We need the first stage of a toy's lift drive: 24 to 1 in one step, and the load must not drive it backwards when the motor stops. It sits on a motor's knurled 2 mm shaft, which stands 9 mm out of the motor's face; a 6.1 mm boss takes up the first 1.6 mm. The wheel it drives has 24 straight teeth of module 0.5, 20 degrees, 2.6 mm wide. That wheel's axis crosses the shaft's at a right angle, 8.6 mm away and 7.5 mm in front of the motor's face. The motor runs at up to 13,000 rpm, in both directions. When the lift's clutch slips, the wheel pushes back with 2.6 N. Grease is allowed. Quantity: 60,000 a year.

24 to 1 on 24 teeth means a worm with a single thread. The wheel's pitch radius is 6 mm, so 8.6 mm between the axes leaves a pitch diameter of 5.2. With a lead of 1.57 mm the thread climbs at 5.5 degrees. It holds the load as long as friction stays above about 0.09, which has to be tested with the grease.

Acetal runs quietly at this speed, and 2.6 N is little for it. Its mould parts along the axis, with a core pin for the bore.

The worm is 9.5 mm long. Its ends are chamfered to take off the thin ends of the thread. That leaves about 7.3 mm of full thread, and the wheel can touch 6.9. The bore is 1.94 for a press fit and closed at the end, so the shaft's tip sets the position. About 1 mm of wall remains under the thread.

CAD program (build123d, mm):

```python
"""Worm. About z, right-handed, with the thread's crest on +x at z = 0; the shaft meets the end of the bore.

z = 0 is level with the wheel's axis; the motor's face lies at z = -7.5.
"""

import math
from build123d import *

LEAD_IN = 0.3
TIGHT = 0.06
ANKLE = (-33, 48)
FINE, COARSE = 0.5, 1.0  # modules
PINION = 10
WHEEL = 38
WORM_D = 5.2
WORM_L = 9.5
CLUTCH_PINION, IDLER, ANKLE_GEAR = 12, 16, 24
STAGE = FINE * (PINION + WHEEL) / 2
IDLER_Y = ANKLE[0] + COARSE * (ANKLE_GEAR + IDLER) / 2
CLUTCH_Y = IDLER_Y + COARSE * (IDLER + CLUTCH_PINION) / 2
WORM_Y = CLUTCH_Y + 2 * STAGE
LIFT_MOTOR_Y = WORM_Y + 7.5
MOTOR_SHAFT = 2
MOTOR_REACH = 9
WORM_FLOOR = WORM_Y - LIFT_MOTOR_Y + MOTOR_REACH


def spot(axis, level, u, v):
    """The point (u, v) of a sketch that lies across an axis: (y, z) across x, (x, z) across y, (x, y) across z."""
    return Vector({"x": (level, u, v), "y": (u, level, v), "z": (u, v, level)}[axis])


def outline(axis, level, points):
    """A closed wire of lines and corner arcs."""
    corners, edges, ends = [spot(axis, level, *p[:2]) for p in points], [], []
    for k, point in enumerate(points):
        corner, radius = corners[k], point[2] if len(point) > 2 else 0
        back, on = (corners[k - 1] - corner).normalized(), (corners[(k + 1) % len(points)] - corner).normalized()
        half = math.radians(back.get_angle(on)) / 2
        reach = radius / math.tan(half)
        crown = corner + (back + on).normalized() * (radius / math.sin(half) - radius) if radius else None
        ends.append((corner + back * reach, crown, corner + on * reach))
    for (start, crown, end), following in zip(ends, ends[1:] + ends[:1]):
        if crown is not None:
            edges.append(Edge.make_three_point_arc(start, crown, end))
        if (following[0] - end).length > 1e-6:
            edges.append(Edge.make_line(end, following[0]))
    return Wire(edges)


def peg(axis, root, tip, u, v, d, draft=0.0, end=None):
    """A round boss or hole, d across at the level root; it narrows by its draft, or to the diameter end."""
    plane, length = Plane(spot(axis, root, u, v), z_dir=spot(axis, tip - root, 0, 0)), abs(tip - root)
    end = end or d - 2 * length * math.tan(math.radians(draft))
    return Solid.make_cone(d / 2, end / 2, length, plane) if end != d else Solid.make_cylinder(d / 2, length, plane)


def turned(points, axis="z", at=(0, 0)):
    """A solid of revolution from an outline of (radius, level)."""
    solid = Solid.revolve(Face(outline("y", 0, points)), 360, Axis.Z)
    return solid.moved(Location(spot(axis, 0, *at)) * {"x": Rot(0, 90, 0), "y": Rot(-90, 0, 0), "z": Rot()}[axis])


def join(*shapes):
    add(list(shapes))


def cut(*shapes):
    add(list(shapes), mode=Mode.SUBTRACT)


def lead_in(axis, mouth, way, u, v, d):
    """The chamfer of a bore that runs on from the level mouth, the given way."""
    return peg(axis, mouth, mouth + way * LEAD_IN, u, v, d + 2 * LEAD_IN, end=d)


lead, root, tip = math.pi * FINE, WORM_D / 2 - 1.25 * FINE, WORM_D / 2 + FINE
wide = lambda r: lead / 4 + 0.03 + (r - WORM_D / 2) * math.tan(math.radians(20))
groove = outline("y", 0,
                 [(r, lead / 2 + side * min(wide(r), lead / 2 - 0.05))
                  for r, side in ((root, -1), (tip + 0.1, -1), (tip + 0.1, 1), (root, 1))])
turn = Solid.sweep(Face(groove), Wire([Edge.make_helix(lead, lead, WORM_D / 2)]), is_frenet=True)
with BuildPart() as worm:
    join(peg("z", -WORM_L / 2, WORM_L / 2, 0, 0, 2 * tip).rotate(Axis.Z, 40))
    for k in range(-5, 4):
        cut(turn.moved(Pos(0, 0, k * lead)))
    # Chamfers take off the thread's feather ends
    cut(*(turned([(root - 0.1, way * WORM_L / 2), (tip + 0.1, way * WORM_L / 2), (tip + 0.1, way * (WORM_L / 2 - 1.2))])
          for way in (1, -1)))
    cut(peg("z", -WORM_L / 2, WORM_FLOOR, 0, 0, MOTOR_SHAFT - TIGHT), lead_in("z", -WORM_L / 2, 1, 0, 0, MOTOR_SHAFT - TIGHT))

result = worm.part
```
